This part ties one wheel drive to the floor plate inside a rover's plastic box. 400 a year.

Datum: the drive's axis, level, where it crosses the upright plane on which the drive seats. The floor plate's top lies 23.5 mm below the axis. Its two 3.4 mm holes are 16.5 mm inboard of the seat plane and 14 mm to each side. M3 screws come up through them from under the rover.

The drive comes from outside. The end of its 26 mm cup passes the seat plane, and four sleeves, 5.5 mm across, press on that plane at radius 18, at 45 degrees to the upright. An M3 screw comes through each from outside. Nobody can hold a nut in there once the drive is in.

At worst the tyre brings 22 N upward, 35 mm outboard, with 17 N sideways at the ground, 65 mm below the axis, and the motor turns against it with 1 N m.

The loads add up to about 1.9 N m of bending, so an angle of 2 mm 5052 sheet will do: laser cut, with one bend of 2 mm inside radius. This alloy bends without cracking at that radius.

The face is 46 mm wide and ends in a half circle round the axis, which leaves 5 mm from the screws' centres to the edge. The cup's hole is 26.3 mm, a close fit that brings the drive into place. The foot turns inboard under the motor and is 19 mm long past the bend.

All six screw holes are 4.2 mm, for self-clinching M3 nuts, since no spanner reaches them later.

The weakest line runs through the two lower nuts. There, holes and cup leave about 31 of the 46 mm: 1900 N mm / 20.7 mm3 = 92 MPa, against 193 at yield.

The part in FreeCAD (millimetres):

```python
"""Motor bracket."""

import math
import FreeCAD as App
import Part
from FreeCAD import Vector

SIDES = (-1, 1)
CLINCH_HOLE = 4.2
TOTE_Z = 37.5
WALL = 2
TYRE_D = 130
AXLE_Z = TYRE_D / 2
CUP_D = 26
HOUSING_CIRCLE = 36
SHEET, SHEET_R = 2, 2
PLATE_Z = TOTE_Z + WALL
PLATE_TOP = PLATE_Z + SHEET
BRACKET_W, FOOT_L, FOOT_HOLE, FOOT_PITCH = 46, 19, 12.5, 28


def polar(radius, angle):
    return radius * math.cos(math.radians(angle)), radius * math.sin(math.radians(angle))


HOUSING_HOLES = [polar(HOUSING_CIRCLE / 2, 45 + 90 * k) for k in range(4)]


def leg_plane(thickness, radius):
    """The outer face of a leg, from the end of its bend."""
    return App.Placement(Vector(0, thickness + radius, thickness + radius), App.Rotation(Vector(1, 0, 0), 90))


def bent(leg, width, thickness, radius):
    """A right-angle bend that starts at y = 0 and turns toward +z, with its leg."""
    outer = thickness + radius
    x = -width / 2

    def on_arc(r, angle):
        y, z = polar(r, angle)
        return Vector(x, y, outer + z)

    profile = Part.Wire([
        Part.Arc(on_arc(outer, -90), on_arc(outer, -45), on_arc(outer, 0)).toShape(),
        Part.LineSegment(on_arc(outer, 0), on_arc(radius, 0)).toShape(),
        Part.Arc(on_arc(radius, 0), on_arc(radius, -45), on_arc(radius, -90)).toShape(),
        Part.LineSegment(on_arc(radius, -90), on_arc(outer, -90)).toShape(),
    ])
    bend = Part.Face(profile).extrude(Vector(width, 0, 0))
    flange = leg.transformed(leg_plane(thickness, radius).toMatrix()).extrude(Vector(0, -thickness, 0))
    return bend.fuse(flange)


def tab(width, length, corner):
    """A rectangle from y = 0 to length, with its far corners rounded."""
    x = width / 2
    mid = corner * (1 - math.sqrt(0.5))
    a, b = Vector(-x, 0, 0), Vector(x, 0, 0)
    c, d = Vector(x, length - corner, 0), Vector(x - corner, length, 0)
    e, f = Vector(-x + corner, length, 0), Vector(-x, length - corner, 0)
    return Part.Face(Part.Wire([
        Part.LineSegment(a, b).toShape(),
        Part.LineSegment(b, c).toShape(),
        Part.Arc(c, Vector(x - mid, length - mid, 0), d).toShape(),
        Part.LineSegment(d, e).toShape(),
        Part.Arc(e, Vector(-x + mid, length - mid, 0), f).toShape(),
        Part.LineSegment(f, a).toShape(),
    ]))


def pierced(shape, *holes):
    """A face less round holes, given as (diameter, places)."""
    for d, places in holes:
        for x, y in places:
            circle = Part.Circle(Vector(x, y, 0), Vector(0, 0, 1), d / 2).toShape()
            shape = shape.cut(Part.Face(Part.Wire([circle])))
    return shape.Faces[0]


MOTOR_AXIS = PLATE_TOP + SHEET + SHEET_R - AXLE_Z  # in the bracket, whose y points down from the bend


def motor_bracket_face():
    r = BRACKET_W / 2
    a, b = Vector(-r, 0, 0), Vector(-r, MOTOR_AXIS, 0)
    c, d = Vector(r, MOTOR_AXIS, 0), Vector(r, 0, 0)
    face = Part.Face(Part.Wire([
        Part.LineSegment(a, b).toShape(),
        Part.Arc(b, Vector(0, MOTOR_AXIS - r, 0), c).toShape(),
        Part.LineSegment(c, d).toShape(),
        Part.LineSegment(d, a).toShape(),
    ]))
    return pierced(face, (CUP_D + 0.3, [(0, MOTOR_AXIS)]), (CLINCH_HOLE, [(x, y + MOTOR_AXIS) for x, y in HOUSING_HOLES]))


def motor_bracket_foot():
    return pierced(tab(BRACKET_W, FOOT_L, 3), (CLINCH_HOLE, [(side * FOOT_PITCH / 2, FOOT_HOLE) for side in SIDES]))


bracket = motor_bracket_face().extrude(Vector(0, 0, SHEET))
bracket = bracket.fuse(bent(motor_bracket_foot(), BRACKET_W, SHEET, SHEET_R))

result = bracket.removeSplitter()
Part.show(result)
```
